- Carries the control units in a robot's electrical cabinet. It is wired on the bench, then goes in from the front.
- Datum: middle of the cabinet, seen from the door; (right, up) in mm. Clear inside: 606 × 669.
- M6 standoffs at (−256 and 282, −271.5 and 258.5).
- On the way in it must pass a latch keeper that reaches in to −289 on the left, and two nuts that reach in to 291 on the right at heights −201.5 and −6.5.
- Computer: four M5, 230 × 200 about (60, 110). Router: M5 at (−210, 30) and (−130, 190). Rail: M4 at (−15, −170) and (235, −170).
- Circuit board: M3 standoffs, 110 × 70 about (−130, −170).
- Cables pass through a 60 mm grommet at (200, 260).
- Units weigh 5.2 kg. The metal should give them an earth path. 150 a year.

A flat plate is enough for 5.2 kg on four standoffs. It is laser cut from 2.5 mm galvanised sheet and left unpainted, so the units' feet touch conducting zinc and no coating step is needed.

The plate is 582 × 633 mm, set 6 mm right of centre. Its left edge at −285 then passes the latch keeper by 4 mm. On the right it runs to 297, beyond the nuts, because the standoffs at 282 need metal round them. Two notches, 10 deep and 30 high, let the nuts by with 4 mm to spare.

Units are screwed on from the front, so their holes are 7 mm for M5 and 6 mm for M4 flush rivet nuts. The board's standoffs press into 4.2 mm holes. All holes, notches and the 60 mm cable opening come from the same laser cut.

CAD program (FreeCAD, mm):

```python
"""Control backplate."""

import FreeCAD as App
import Part
from FreeCAD import Vector

NUT_HOLE, NUT_LENGTH = {4: 6, 5: 7, 6: 9, 8: 11}, {4: 10, 5: 12, 6: 14, 8: 17}  # flush rivet nuts, by thread
CHEEK_SCREWS_Z = range(670, 1260, 195)
LIP_SCREWS = [("Locker", s, z) for s in (1, -1) for z in CHEEK_SCREWS_Z[:2]] + [("Control", 1, z) for z in CHEEK_SCREWS_Z[2:]]
CABINETS = {
    "Drive": ((145, 1040.5), 610, 805, 290),
    "Control": ((-772, 1261.5), 610, 673, 290),
    "Mains": ((-213, 1174), 466, 848, 212),
    "Locker": ((-612.5, 625), 291, 596, 240),
}
ROOF_LEAD = (200, 260)
LEAD_HOLE = 60
BACKPLATE = 2.5
BOARD_AT = (-130, -170)
BOARD_HOLES = (110, 70)
POST_X = (100, 400)
BAY_POST_X = (490, 1028)
BAY_POST_Y = -400
MAINS_POST_Y = -20
MOUNT_Z = {"Drive": (700, 1340), "Control": (990, 1520), "Mains": (990, 1340)}
MOUNT_U = {"Drive": POST_X, "Control": tuple(-x for x in BAY_POST_X), "Mains": (BAY_POST_Y, MAINS_POST_Y)}
UNITS = {
    "EMC filter": ("Drive", (60, -170), 90, 200, 120, 3200, "three-phase EMC filter 50 A"),
    "Left servo drive": ("Drive", (60, 220), 90, 220, 180, 2400, "servo drive 380 V 1.5 kW 14 A peak with DC link terminals, safe torque off, safely limited speed and torque, and brake output"),
    "Right servo drive": ("Drive", (180, 220), 90, 220, 180, 2400, "servo drive 380 V 1.5 kW, 14 A peak, with DC link terminals, safe torque off, safely limited speed and torque, and brake output"),
    "Navigation computer": ("Control", (60, 110), 260, 180, 80, 3400, "fanless industrial computer 24 V 60 W with eight digital inputs and two relay outputs"),
    "Router": ("Control", (-170, 110), 110, 140, 45, 500, "industrial wireless router 24 V 6 W"),
    "Power supply": ("Mains", (0, 260), 230, 125, 65, 1900, "power supply 380 V to 24 V 20 A"),
}
DIN_RAILS = [("Mains", 0, -270), ("Mains", 0, -40), ("Control", 110, -170), ("Drive", 140, 15)]
DIN_LENGTH = 260


def corners(w, h, x=0, y=0):
    return [(x + a * w / 2, y + b * h / 2) for a, b in ((-1, -1), (1, -1), (1, 1), (-1, 1))]


def pad(x, y, w, h, z0, z1, r):
    """Rectangle with corner radius r, from z0 to z1."""
    box = Part.makeBox(w, h, z1 - z0, Vector(x - w / 2, y - h / 2, z0))
    return box.makeFillet(r, [e for e in box.Edges if e.BoundBox.ZLength > (z1 - z0) / 2])


def holes(shape, places, d, z1, z0=0):
    return shape.cut([Part.makeCylinder(d / 2, z1 - z0, Vector(x, y, z0)) for x, y in places])


def windows(shape, places, w, h, z1, z0=0, r=0):
    return shape.cut([pad(x, y, w, h, z0, z1, r) for x, y in places])


def mounts(kind):
    u0, v0 = CABINETS[kind][0]
    return [(u - u0, v - v0) for u in MOUNT_U[kind] for v in MOUNT_Z[kind]]


def unit_screws(centre, w, h, *_):
    return corners(w - 30, h + 20, *centre)[:: 1 if w > 200 else 2]


def din_screws(u, v):
    return [(u + s * (DIN_LENGTH / 2 - 5), v) for s in (-1, 1)]


def backplate_blank(kind, inset=20):
    _, w, h, _ = CABINETS[kind]
    blank = pad((inset - 8) / 2, 0, w - inset - 8, h - 40, 0, BACKPLATE, 5)  # it comes out past the latch's keeper
    blank = holes(blank, mounts(kind), 6.6, BACKPLATE)
    blank = holes(blank, [p for unit in UNITS.values() if unit[0] == kind for p in unit_screws(*unit[1:])], NUT_HOLE[5], BACKPLATE)
    return holes(blank, [p for where, u, v in DIN_RAILS if where == kind for p in din_screws(u, v)], NUT_HOLE[4], BACKPLATE)


(_, v), w, _, _ = CABINETS["Control"]
part = backplate_blank("Control")
part = windows(part, [(w / 2, z - v) for kind, _, z in LIP_SCREWS if kind == "Control"], 2 * (NUT_LENGTH[6] + 4), 30, BACKPLATE, r=5)  # these notches pass the skin lip's rivet nuts
part = holes(part, corners(*BOARD_HOLES, *BOARD_AT), 4.2, BACKPLATE)
part = holes(part, [ROOF_LEAD], LEAD_HOLE, BACKPLATE)

result = part
Part.show(result)
```
